This cover closes the top of a pool cleaner's body, and pump water leaves through it. Take x and y from the pump's axis and z from the floor. It stands on two shelves at z = 137, outside y = ±151, and is held by four 4.2 mm screws from below at (±151, ±78), seated at z = 198. A pump duct hangs from it on four 3.5 mm screws at (±44, ±44), at z = 210.5. An outlet grille sits at z = 223: its spigot is 94 mm, and two lugs on 100 mm turn 30 degrees and lock 3 mm below the seat. Foam tape seals the inside. On the outer side the handle's hub, 24 mm across, stands out to x = 173 at y = 0, z = 199, and the cover's edge must pass over it. A 37 mm bumper passes front and rear, its axis at y = ±192, z = 161, and bends in beyond x = 124 on a 70 mm radius; from x = -103 inward it carries a rubber grip of 47 mm. Sun and chlorine act on it. 6,000 are needed yearly.

Sun and chlorinated water point to ASA, moulded with a 2.8 mm wall. The form is an arch from front to rear, about 341 by 348 mm, slightly crowned across and with 10 mm edges. It draws straight up, and the parting follows its lower edge.

All screws enter bosses from below, so the outside stays plain. The grille's seat is a 3 mm floor with two notches for the lugs, and small dents under it where the lugs click. Two 3 mm vents let trapped air out.

The skirt cannot run its full length. Beside the grip it would pass 21.9 mm from the bumper's axis, 1.6 mm inside the rubber. I cut the two inner corners back by 70 x 30 mm, up to z = 167. The edge then passes 25.9 mm from the axis and clears the grip by 2.4 mm. The relief is open below, so the hood drops into place past a fitted grip. The outer corners are notched for the bumper's bends.

CAD program (CadQuery, mm):

```python
"""Hood."""

import math
import cadquery as cq

BODY_X = 211  # each pump from the middle
DRAFT = 0.6
PILOT = {4.2: 3.3, 3.5: 2.7}  # holes for thread-forming screws
SIGNS = (1, -1)
SHELF_Z = 137
WALL = 3
HOOD_SCREWS = [(s * 151, t * 78) for s in SIGNS for t in SIGNS]  # reached through the open bottom
HOOD_SEAT_Z = 198
HOOD_X, HOOD_Y, HOOD_H, HOOD_FULL = 170, 174, 89, 2.55  # half sizes, height over the shelf, fullness of the arch
HOOD_CROWN_R, HOOD_EDGE_R, HOOD_WALL = 3600, 10, 2.8
HOOD_ARCH = [(0, 214), (149, 172), (151, SHELF_Z)]  # the edge at each side
HOOD_NOTCH = [(135, SHELF_Z - 1), (138, 164), (150, 171), (161, 176), (175, 178)]  # the outer corners clear the bumper
RELIEF_Z, RELIEF_GAP, RELIEF_R, RELIEF_LEAN = 167, 3, 5, 5  # the inner corners end over the grips; the flank stands so far past a grip's end, and leans so many degrees
PAD_Z, PAD_D = 223, 107
HOOD_VENTS, HOOD_VENT_D = [(s * 63, 0) for s in SIGNS], 3
CAP_SPIGOT = 94
LUG_D, LUG_ANGLE, CAP_TWIST, DETENT = 100, 22, 30, 0.35
LUG_PLAY = 0.15
DETENT_Y = 7.2
DUCT_FLANGE_Z = 208
DUCT_EAR_T = 2.5
DUCT_SCREWS = [(s * 44, t * 44) for s in SIGNS for t in SIGNS]
GRIP_L = 216


def slope(degrees):
    return math.tan(math.radians(degrees))


def upright(d, spots, z0, z1, draft=DRAFT):
    """Round bosses or core pins, d across at z0, that narrow toward z1."""
    length = abs(z1 - z0)
    way = cq.Vector(0, 0, 1 if z1 > z0 else -1)
    peg = cq.Solid.makeCone(d / 2, d / 2 - length * slope(draft), length, cq.Vector(0, 0, 0), way)
    return cq.Workplane("XY", origin=(0, 0, z0)).pushPoints(spots).eachpoint(lambda loc: peg.moved(loc), True)


def sector(r0, r1, angle, z0, z1, turn=0):
    """A part of a ring, centred on the direction turn."""
    return (
        cq.Workplane("XZ")
        .polyline([(r0, z0), (r1, z0), (r1, z1), (r0, z1)])
        .close()
        .revolve(angle, (0, 0, 0), (0, 1, 0))
        .rotate((0, 0, 0), (0, 0, 1), turn - angle / 2)
    )


def arch(half, high, n, lean, base=0.0):
    """A half section in the YZ plane, over the shelf. n: 2 is an ellipse, 4 nearly square; its flanks lean in by lean degrees."""
    lean = min(slope(lean) * high, 0.6 * half)
    turns = [k * math.pi / 400 for k in range(401)]
    rise = [math.sin(t) ** (2 / n) if 0 < k < 400 else 0 for k, t in enumerate(turns)]
    fine = [
        cq.Vector((half - lean * r) * math.copysign(abs(math.cos(t)) ** (2 / n), math.cos(t)), base + high * r, 0)
        for t, r in zip(turns, rise)
    ]
    run = [0]
    for a, b in zip(fine, fine[1:]):
        run.append(run[-1] + (b - a).Length)
    points = [fine[0]]
    for k in range(1, 12):
        s = run[-1] * k / 12
        i = sum(r <= s for r in run) - 1
        points.append(fine[i] + (fine[i + 1] - fine[i]) * ((s - run[i]) / (run[i + 1] - run[i])))
    points.append(fine[-1])
    ways = [cq.Vector(-lean, way * high, 0).normalized() * (run[-1] / 12) for way in (1, -1)]
    return (
        cq.Workplane("YZ", origin=(0, 0, SHELF_Z))
        .spline(points, tangents=ways, parameters=list(range(13)), scale=False)
        .close()
    )


def vault(inset):
    """An arch from front to rear, slightly crowned across."""
    pole = HOOD_H - HOOD_CROWN_R
    return (
        arch(HOOD_Y - inset, HOOD_H - inset + 2, HOOD_FULL, 3, -2)
        .revolve(8, (0, pole, 0), (1, pole, 0))
        .rotate((0, 0, SHELF_Z + pole), (0, 1, SHELF_Z + pole), -4)
    )


def dome(inset):
    """The hood's body: the vault, cut to its width, with round edges."""
    width = (
        cq.Workplane("XY", origin=(0, 0, SHELF_Z - 20))
        .rect(2 * (HOOD_X - inset) + 2.5, 4 * HOOD_Y)
        .extrude(2 * HOOD_H + 20, taper=0.8)
    )
    return (
        vault(inset)
        .intersect(width)
        .edges()
        .filter(lambda e: e.Length() > 2.2 * HOOD_Y)
        .fillet(HOOD_EDGE_R - inset)
    )


def hood_opening():
    """What lies under the hood's edge."""
    (_, crown), (y1, z1), (y2, z2) = HOOD_ARCH
    sides = (
        cq.Workplane("YZ", origin=(-2 * HOOD_X, 0, 0))
        .moveTo(-y1, z1)
        .threePointArc((0, crown), (y1, z1))
        .lineTo(y2, z2)
        .lineTo(2 * HOOD_Y, z2)
        .lineTo(2 * HOOD_Y, SHELF_Z - 60)
        .lineTo(-2 * HOOD_Y, SHELF_Z - 60)
        .lineTo(-2 * HOOD_Y, z2)
        .lineTo(-y2, z2)
        .close()
        .extrude(4 * HOOD_X)
    )
    low, high = HOOD_NOTCH[0][1], RELIEF_Z
    notch = (
        cq.Workplane("XZ", origin=(0, 2 * HOOD_Y, 0))
        .polyline([(2 * HOOD_X, low), (2 * HOOD_X, HOOD_NOTCH[-1][1]), *HOOD_NOTCH[::-1]])
        .close()
        .extrude(4 * HOOD_Y)
    )
    # the relief for the grips is open below, so that the hood drops over them
    end = GRIP_L / 2 + RELIEF_GAP - BODY_X
    relief = (
        cq.Workplane("XZ", origin=(0, 2 * HOOD_Y, 0))
        .polyline([(-2 * HOOD_X, low), (end + (high - low) * slope(RELIEF_LEAN), low), (end, high), (-2 * HOOD_X, high)])
        .close()
        .extrude(4 * HOOD_Y)
        .edges(cq.selectors.NearestToPointSelector((end, 0, high)))
        .fillet(RELIEF_R)
    )
    return sides.union(notch).union(relief)


def detents(z, play=0.0):
    """The ridge on each of the cap's lugs, and the dents that they click into."""
    half = [(1.55 + play, z - LUG_PLAY), (0.4 + play, z + DETENT + play)]
    ridge = (
        cq.Workplane("YZ", origin=(CAP_SPIGOT / 2 - 1, 0, 0))
        .polyline([(DETENT_Y + y, h) for y, h in half] + [(DETENT_Y - y, h) for y, h in half[::-1]])
        .close()
        .extrude((LUG_D - CAP_SPIGOT) / 2 + 0.1 + 5 * play)
    )
    return ridge.union(ridge.rotate((0, 0, 0), (0, 0, 1), 180))


top = SHELF_Z + HOOD_H
bosses = (
    upright(PAD_D + 6, [(0, 0)], top, PAD_Z - WALL)
    .union(upright(10, HOOD_SCREWS, top, HOOD_SEAT_Z))
    .union(upright(8, DUCT_SCREWS, top, DUCT_FLANGE_Z + DUCT_EAR_T))
    .intersect(dome(HOOD_WALL / 2))
)
hood = (
    dome(0)
    .cut(dome(HOOD_WALL))
    .cut(hood_opening())
    .union(bosses)
    .cut(upright(PILOT[4.2] + 0.1, HOOD_SCREWS, HOOD_SEAT_Z, HOOD_SEAT_Z + 14))
    .cut(upright(PILOT[3.5] + 0.1, DUCT_SCREWS, DUCT_FLANGE_Z, DUCT_FLANGE_Z + 13.8))
)
# the cap's seat, with two notches for its lugs
hood = hood.cut(upright(PAD_D + 0.5, [(0, 0)], top + 1, PAD_Z, 3))
hood = hood.cut(cq.Workplane("XY", origin=(0, 0, PAD_Z - WALL)).circle((CAP_SPIGOT + 0.5) / 2).extrude(WALL))
for turn in (0, 180):
    hood = hood.cut(sector(CAP_SPIGOT / 2 - 1, LUG_D / 2 + 0.4, LUG_ANGLE + 2, PAD_Z - WALL, PAD_Z, turn + CAP_TWIST))
hood = hood.cut(detents(PAD_Z - WALL, 0.1))
hood = hood.cut(upright(HOOD_VENT_D, HOOD_VENTS, top + 1, PAD_Z - 2 * WALL))

result = hood
```
